A toy robot's wheel drive needs an intermediate gear on each side, 200,000 a year in all.

It runs between two equal gears of 24 teeth, module 1, 20° pressure angle, each 24.05 mm from its centre. Both have to turn at the same speed as this one. It turns on a fixed plastic stub, 5.6 mm in diameter. The stub's foot is a shoulder 7.2 mm across. Measured outward from this foot, the stub ends at 3.0 mm, where a screw with a 7 mm washer and a head 1.9 mm high closes it. The neighbours' teeth lie between 0.3 and 5.0 mm, and the road wheel begins at 6.5 mm.

Speed is 76 rpm either way. With a wheel held fast, each mesh carries 4.5 N. Expect dust and a dab of grease, no other care.

Equal speed fixes the gear at 24 teeth of module 1, over the neighbours' full width of 4.7 mm. At 4.5 N a tooth sees about 3 MPa, so strength isn't the issue. Running on a plastic stub for years with little grease is, and acetal does that without a bush.

The gear is injection moulded and kept thin toward the teeth: a rim a little over 1 mm under them and a 1.5 mm web. The 11 mm hub is thicker, 2.6 mm round the bore. A solid disc would shrink unevenly and spoil the teeth.

The bore is 5.8 mm, which leaves 0.1 mm a side. The hub runs from 0.1 to 2.9 mm, so it floats between foot and washer. An 8.6 mm well in the outer face swallows the screw's head, which stays just below the teeth and well clear of the wheel.

The sprue feeds the back of the hub, where the gear is thickest, away from teeth and bore. The gate has to lie wholly outside the 7.2 mm foot, on the outer 1.9 mm of the hub's face: nearer the bore, its stub would rub on the foot, only 0.1 mm away.

The model, in FreeCAD:

```python
"""Idler gear. z points outward, and the stub's foot is at z = 32.2."""

import math
import FreeCAD as App
import Part
from FreeCAD import Vector

DRAFT = 0.7
PLAY = 0.1                      # a side, in moulded running fits
COARSE = 1
PRESSURE_ANGLE = 20
ADDENDUM = 0.9
BACKLASH = 0.22
ROOT_FILLET = 0.3
SIDE_TEETH = 24
SIDE_GEAR_Z, SIDE_HUB_Z, SIDE_WEB_Z = (32.5, 37.2), (32.3, 35.1), 35.7
SIDE_RIM_D, SIDE_HUB_D, SIDE_WELL_D = 19, 11, 8.6


def toward(start, distance, angle):
    return start[0] + distance * math.cos(math.radians(angle)), start[1] + distance * math.sin(math.radians(angle))


IDLER_STUB_D = 5.6


def slope(z0, z1, draft=DRAFT):
    return abs(z1 - z0) * math.tan(math.radians(draft))


def rod(d, root, tip, draft=0):
    """A round bar that is d across at its tip."""
    base, way = Vector(0, 0, root), Vector(0, 0, 1 if tip > root else -1)
    if draft:
        return Part.makeCone(d / 2 + slope(root, tip, draft), d / 2, abs(tip - root), base, way)
    return Part.makeCylinder(d / 2, abs(tip - root), base, way)


def lead_in(d, mouth, way, size=0.3):
    """A chamfer on the mouth of a hole that runs the given way along z."""
    return rod(d - 0.2, mouth - 0.1 * way, mouth + (size + 0.1) * way, 45)


def involute(angle):
    return math.tan(angle) - angle


def half_tooth(module, teeth, shift, radius):
    """Half the angle that a tooth takes up at this radius."""
    pressure = math.radians(PRESSURE_ANGLE)
    base = module * teeth / 2 * math.cos(pressure)
    return (math.pi / 2 + 2 * shift * math.tan(pressure) - BACKLASH / 2) / teeth + involute(pressure) - involute(math.acos(min(base / radius, 1)))


def teeth_face(module, teeth, shift, z):
    """An involute spur gear with rounded roots and a tooth on +x."""
    pitch, blend_r = module * teeth / 2, ROOT_FILLET * module
    tip, root = pitch + module * (ADDENDUM + shift), pitch - module * (1.25 - shift)
    start = max(pitch * math.cos(math.radians(PRESSURE_ANGLE)), root + blend_r + 0.1 * module)
    foot, sag = half_tooth(module, teeth, shift, root + blend_r), blend_r * (1 - math.sqrt(0.5))
    flank = [(root, foot + blend_r / root), (root + sag, foot + sag / root), (root + blend_r, foot),
             *((r, half_tooth(module, teeth, shift, r)) for r in (start, (start + tip) / 2, tip))]

    def side(n, s):
        return [Vector(*toward((0, 0), r, 360 * n / teeth + s * math.degrees(a)), z) for r, a in flank]

    edges = []
    for k in range(teeth):
        rise, fall, following = side(k, -1), side(k, 1), side(k + 1, -1)
        for run, after in ((rise, fall[-1]), (fall[::-1], following[0])):
            edges += [Part.Arc(*run[:3]).toShape(), Part.LineSegment(*run[2:4]).toShape(),
                      Part.Arc(*run[3:]).toShape(), Part.LineSegment(run[-1], after).toShape()]
    return Part.Face(Part.Wire(edges))


def gear(module, teeth, shift, z0, z1):
    return teeth_face(module, teeth, shift, z0).extrude(Vector(0, 0, z1 - z0))


def coarse_gear():
    """Toothed rim, dished web and hub, with a well for the screw's head."""
    body = gear(COARSE, SIDE_TEETH, 0, *SIDE_GEAR_Z)
    body = body.cut(rod(SIDE_RIM_D, SIDE_GEAR_Z[0], SIDE_WEB_Z, 2))
    body = body.fuse(rod(SIDE_HUB_D, SIDE_WEB_Z, SIDE_HUB_Z[0], DRAFT)).removeSplitter()
    return body.cut(rod(SIDE_WELL_D, SIDE_GEAR_Z[1], SIDE_HUB_Z[1], 2))


idler = coarse_gear()
idler = idler.cut(rod(IDLER_STUB_D + 2 * PLAY, *SIDE_HUB_Z))
idler = idler.cut(lead_in(IDLER_STUB_D + 2 * PLAY, SIDE_HUB_Z[0], 1))

result = idler.removeSplitter()
Part.show(result)
```
